The tail of our robotic mower is open below the top shell, and this part closes it. It is also where the owner puts his fingers to lift the tail; allow for the mower's whole weight, 110 N.

Measure from the ground under the rear axle, +y rearward, in mm. Two posts hang from the chassis at x ±68, y 119. They end at height 112 and have 3.1 pilot holes. The chassis' rear wall stands at y 106. Between heights 159 and 166 a rim stands out from it to y 113, with corners of radius 21 that start at x ±101, and lugs on the rim reach y 125. The shell's lower edge runs at height 163.5 across the tail. At the sides it slopes down from there, at y 144, to 153 at y 119; ahead of that it rises again as the wheel arch, of radius 126 about the axle, which lies at height 110.5. The wheels' inner faces are at x ±147.5. A rating label of 180 x 22 needs a place on the outside.

Expect wet grass, hosing and knocks against walls. 100,000 a year.

Knocks and wet grass point to PP, which gives a little and does not swell. It is moulded as a tray with 2.6 mm walls, open to the front and top.

The finger grip is a pocket in the underside, about 102 x 18 mm at its mouth and 26 mm deep in its middle. Lifting presses on the pocket's roof, and from there the cover's two seats push up against the ends of the posts. The 110 N therefore goes into the posts as pressure, 55 N each. The pocket's middle lies 7 mm behind the posts' middles, and so 2.3 mm behind the edges of their 9.4 mm ends. To keep the cover from tipping, each screw pulls with 55 x 2.3 / 4.7 = 27 N, which is little for its thread. Each seat is 2.5 mm thick, at the top of a 9.4 mm well that takes the screw's head from below.

The upper edge follows the shell with a 0.5 mm gap. The front edges of the sides pass the corners of the chassis' rim with only 0.2 mm, which a PP moulding 230 mm wide does not hold; beside the rim they must be cut back by 1 mm, which leaves 1.1 mm. The label lies in a shallow seat of 182 x 21 mm; the label's lowest millimetre runs on over the plain wall, without a step. That seat leans less than the wall and runs out at its foot, so it leaves the mould without a slide.

The part in build123d (millimetres):

```python
"""Rear cover."""

import math
from build123d import *

DRAFT = math.tan(math.radians(1))
RIB_DRAFT = math.tan(math.radians(0.6))
SIDES = (1, -1)  # left, right
SEAM_Z = 130.5
TAIL_SEAM_Z = 163.5
AXLE_Z, ARCH_R = 110.5, 126
EAR = [(119, 153), (144, TAIL_SEAM_Z)]
TAIL = [(TAIL_SEAM_Z, 147), (245, 118)]  # z and y of the tail panel's middle
TAIL_HALF, TAIL_BOW = 94, (3, 12)
TAIL_SEAT = (182, 24, 140)  # width, height and z of the cut for the label's seat; its lowest 3 mm miss the wall
DECK_WALL = 2.6
BIG_CLEAR = 4.4
REAR_POSTS, REAR_POST_Z = [(68, 119)], 112


def both(points):
    """Each point, and its twin on the other side."""
    return [(s * p[0], *p[1:]) for p in points for s in (SIDES if p[0] else (1,))]


def mirrored(half):
    """A half outline on the +x side, and the way back on the other side."""
    return [*half, *((-p[0], *p[1:]) for p in half[::-1] if p[0])]


def outline(corners, grow=0.0, z=0.0):
    """A closed outline through corners (x, y, radius), grown outward."""
    points = [Vector(c[0], c[1], z) for c in corners]
    sense = math.copysign(1, sum(a.X * b.Y - b.X * a.Y for a, b in zip(points, points[1:] + points[:1])))
    runs = []
    for k, (p, corner) in enumerate(zip(points, corners)):
        u, v = (p - points[k - 1]).normalized(), (points[(k + 1) % len(points)] - p).normalized()
        turn = math.atan2(u.cross(v).Z, u.dot(v))
        out = (Vector(u.Y, -u.X) + Vector(v.Y, -v.X)).normalized() * sense
        p = p + out * (grow / math.cos(turn / 2))
        if len(corner) < 3 or not corner[2]:
            runs.append([p])
            continue
        r = max(corner[2] + grow * math.copysign(1, turn * sense), 0.3)
        reach = r * abs(math.tan(turn / 2))
        runs.append([p - u * reach, p + (v - u).normalized() * r * (1 / math.cos(turn / 2) - 1), p + v * reach])
    edges = []
    for run, following in zip(runs, runs[1:] + runs[:1]):
        edges += [Edge.make_three_point_arc(*run)] if len(run) > 1 else []
        edges += [Edge.make_line(run[-1], following[0])] if (run[-1] - following[0]).length > 1e-6 else []
    return Wire(edges)


def rect(x0, x1, y0, y1, r=0):
    return [(x0, y0, r), (x1, y0, r), (x1, y1, r), (x0, y1, r)]


def centred(width, length, r=0, at=(0, 0)):
    return rect(at[0] - width / 2, at[0] + width / 2, at[1] - length / 2, at[1] + length / 2, r)


def sized(table, grow=0.0, r=4):
    return centred(table[0] + 2 * grow, table[1] + 2 * grow, r + grow, (0, table[2]))


def prism(corners, z0, z1, draft=0.0, grow=0.0):
    """An outline at z0, drawn to z1; with draft it narrows on the way."""
    if not draft:
        return Solid.extrude(Face(outline(corners, grow, z0)), (0, 0, z1 - z0))
    return Solid.make_loft([outline(corners, grow, z0), outline(corners, grow - draft * abs(z1 - z0), z1)], ruled=True)


def block(x0, x1, y0, y1, z0, z1):
    return Solid.make_box(abs(x1 - x0), abs(y1 - y0), abs(z1 - z0), Plane((min(x0, x1), min(y0, y1), min(z0, z1))))


def across(corners, x0, x1, grow=0.0, draft=0.0):
    """A side outline (y, z), drawn across the mower."""
    return prism(corners, x0, x1, draft, grow).transform_shape(Plane.YZ.reverse_transform)


def lengthwise(corners, y0, y1, grow=0.0, draft=0.0):
    """A front outline (x, z), drawn along the mower."""
    return prism(corners, -y0, -y1, draft, grow).transform_shape(Plane.XZ.reverse_transform)


def pin(at, way, d, length, draft=0.0):
    """A round post or hole, d across where it starts; with draft it narrows on the way."""
    plane = Plane(at, z_dir=way)
    return Solid.make_cone(d / 2, d / 2 - draft * length, length, plane) if draft else Solid.make_cylinder(d / 2, length, plane)


def post(at, d, z0, z1, draft=RIB_DRAFT):
    return pin((at[0], at[1], z0), (0, 0, math.copysign(1, z1 - z0)), d, abs(z1 - z0), draft)


def cut(*shapes):
    add(list(shapes), mode=Mode.SUBTRACT)


def keep(shape):
    add(shape, mode=Mode.INTERSECT)


def under_shell(lift=0.0):
    """All that lies below the shell's lower edge: the seam, the wheel arches and the ears behind them."""
    edge = [(-520, 80), (-520, SEAM_Z), (60, SEAM_Z), (60, EAR[0][1]), (*EAR[0], 6), EAR[1], (260, EAR[1][1]), (260, 80)]
    return across(edge, -260, 260, lift) + (pin((-260, 0, AXLE_Z), (1, 0, 0), 2 * (ARCH_R + lift), 520) & block(-270, 270, -200, 200, 100, 300))


REAR_PLAN, REAR_LEAN = mirrored([(115, 96), (115, 151, 2), (100, 151, 2), (TAIL_HALF, TAIL[0][1] - TAIL_BOW[0], 4), (0, TAIL[0][1] + 1.4, 1200)]), 0.04


def rear_body(inset=0.0):
    return prism(REAR_PLAN, TAIL_SEAM_Z, 88, REAR_LEAN, -inset) & across([(60, 180), (60, 74), (160, 120), (160, 180)], -130, 130, -inset)


def ahead_of_rear_cover():
    return across([(50, 60), (105.7, 60), (112, 200), (50, 200)], -160, 160)


grip = lambda grow: prism(centred(104, 20, 6, (0, 126)), 92, 130 + grow, 0.06, grow)
with BuildPart() as room:
    add(rear_body(DECK_WALL))
    cut(grip(DECK_WALL), *(post(at, 14, REAR_POST_Z, 90, -DRAFT) for at in both(REAR_POSTS)))
with BuildPart() as cover:
    add(rear_body())
    cut(room.part, grip(0), ahead_of_rear_cover())
    keep(under_shell(-0.5))
    foot = TAIL_SEAT[2] - TAIL_SEAT[1] / 2  # the seat leans less than the wall and runs out at its foot, so that it leaves the mould
    cut(lengthwise(sized(TAIL_SEAT), 138, 155) - prism(REAR_PLAN, foot - 1, TAIL_SEAM_Z, -DRAFT, 0.05 - REAR_LEAN * (TAIL_SEAM_Z - foot)))
    cut(*(post(at, 9.4, REAR_POST_Z - 2.5, 90, -DRAFT) for at in both(REAR_POSTS)), *(post(at, BIG_CLEAR, 100, 120, 0) for at in both(REAR_POSTS)))

result = cover.part
```
